- A drone's rear deck is a 2.28 mm sheet that reaches far behind the frame. Two of these parts stiffen it from below.
- Datum: the deck's front edge, underside.
- Deck: 201 mm long, then bent down. Each part meets a row of M4 screws from above, at 33, 94, 150 and 186 mm.
- Crossbeam: 54 mm square, its centre 38 mm behind and 40 mm below the datum, its top leaning back 14.2°. Its rear face has two M4 threads for each part, 19 mm above and below the middle.
- Load: about 2 kg of electrics and radars on the deck, and the push of a battery plug at 33 mm.
- The deck's first natural frequency must stay above 87 Hz, where the blades pass at full thrust.
- Spray and washing. 600 a year.

Stiffness across a long overhang calls for depth below the sheet. An upright plate gives it with the least metal. I cut it by laser from 7.94 mm 6061-T6, then drill and tap it. That thickness leaves almost 2 mm beside an M4 thread in its edge, so the deck screws go straight in.

The plate runs from 5 to 193 mm and stops before the deck's bend. Behind the crossbeam it is 24 mm deep and tapers to 14 mm at the tip, as the bending does.

A leg 16 mm thick drops down the crossbeam's rear face, square to it. Two M4 bolts pass through the leg and pull it flat. They sit 38 mm apart, so they resist the overhang as a couple. The edge above the beam clears it by 0.5 mm, so the rib seats on one face only and the deck is not forced up.

I estimate the deck's first mode at 110 Hz; a tap test must confirm it.

CAD program (build123d, mm):

```python
"""Deck rib."""

from typing import NamedTuple
from build123d import *

Y = Vector(0, 1, 0)
Z = Vector(0, 0, 1)
SIDES = (-1, 1)
PITCH = {3: 0.5, 4: 0.7, 5: 0.8, 6: 1, 8: 1.25, 24: 1.5}
TAP_DRILL = {3: 2.5, 4: 3.3, 5: 4.2, 6: 5, 8: 6.8, 24: 22.5}
CLEAR = {3: 3.4, 4: 4.5, 5: 5.5, 6: 6.6, 8: 9}


def at(place, *point):
    return (place * Pos(*point)).position


def way_out(place, direction):
    """A direction of a place, seen from outside."""
    return at(place, *direction) - place.position


class Bore(NamedTuple):
    """A hole from its mouth along a direction. kind: drill, flat (flat bottom), point (it ends in the drill's point), ream, bore, tap (blind) or thread (tapped through)."""
    mouth: tuple
    along: Vector
    d: float
    depth: float
    kind: str = "drill"
    lead: float = 0  # chamfer at the mouth


def drill(holes):
    for h in holes:
        top = Plane(Vector(h.mouth), z_dir=h.along)
        add(Solid.make_cylinder(h.d / 2, h.depth, top), mode=Mode.SUBTRACT)
        if h.lead:
            add(Solid.make_cone(h.d / 2 + h.lead, h.d / 2, h.lead, top), mode=Mode.SUBTRACT)
        if h.kind == "point":
            add(Solid.make_cone(h.d / 2, 0, 0.3 * h.d, top.offset(h.depth)), mode=Mode.SUBTRACT)
        if h.kind == "tap":
            add(Solid.make_cylinder(TAP_DRILL[h.d] / 2, h.depth + 2 * PITCH[h.d], top), mode=Mode.SUBTRACT)


def outline(points, plane=Plane.XY, radius=0):
    """A sketch through points (x, y) or (x, y, corner radius)."""
    with BuildSketch(plane) as sketch:
        Polygon(*[p[:2] for p in points], align=None)
        for p in points:
            if r := (p[2] if len(p) > 2 else radius):
                fillet(sketch.vertices().sort_by_distance((*p[:2], 0))[0], r)
    return sketch.sketch


def prism(points, plane, start, end, radius=0, mode=Mode.ADD, taper=0):
    extrude(outline(points, plane.offset(start), radius), end - start, dir=plane.z_dir, taper=taper, mode=mode)


FRAME_Z, SLOPE = 493, 5.5  # the side beams rise toward the tail
LEAN = {-1: 9.3, 1: 8.7}  # how far the tops of the front and rear crossbeams lean back from upright
STATION = 328  # crossbeams, either way from the middle of the side beams
FRAME = Pos(0, 0, FRAME_Z) * Rot(SLOPE, 0, 0)


def cross(sy):
    return FRAME * Pos(0, sy * STATION, 0) * Rot(-SLOPE - LEAN[sy], 0, 0)


BEAM_H = 80
BEAM_TOP = BEAM_H / 2
CROSS_SIZE = 54
PORT = 19
CROSS_FACE = CROSS_SIZE / 2
RIB_T = 7.94
DECK_RIB_X = 49


def off_beam(place, sy, y, z):
    """A point of a crossbeam's section, as y and z of a place."""
    return tuple(at(place.inverse() * cross(sy), 0, y, z))[1:]


DECK_S, DECK_L = 290, 201
DECK = FRAME * Pos(0, DECK_S, BEAM_TOP)
PLUG_Y = 33
SOCKET_SCREWS = [(s * DECK_RIB_X, PLUG_Y) for s in SIDES]
RIB_SCREWS = [(s * DECK_RIB_X, y) for y in (94, 150, 186) for s in SIDES]
RIB_LEG, RIB_ENDS, RIB_TIP, RIB_GAP = 16, (5, DECK_L - 8), 14, 0.5
RIB_BACK, RIB_OVER = CROSS_FACE + RIB_LEG, CROSS_FACE + RIB_GAP
DECK_RIB = [(RIB_ENDS[0], 0), (RIB_ENDS[0], -6), *((*off_beam(DECK, 1, y, z), r) for y, z, r in (
    (-CROSS_FACE, RIB_OVER, 0), (CROSS_FACE, RIB_OVER, 4), (CROSS_FACE, -PORT - 6, 0), (RIB_BACK, -PORT - 6, 0), (RIB_BACK, RIB_OVER, 3))), (RIB_ENDS[1], -RIB_TIP), (RIB_ENDS[1], 0)]
DECK_RIB_HOLES = [*(Bore((0, *off_beam(DECK, 1, RIB_BACK, s * PORT)), way_out(DECK.inverse() * cross(1), -Y), CLEAR[4], RIB_LEG) for s in SIDES),
                  *(Bore((0, y, 0), -Z, 4, 9.5, "tap") for _, y in (SOCKET_SCREWS + RIB_SCREWS)[::2])]
points = DECK_RIB
holes = DECK_RIB_HOLES

with BuildPart() as plate:
    prism(points, Plane.YZ, -RIB_T / 2, RIB_T / 2)
    drill(holes)

result = plate.part
```
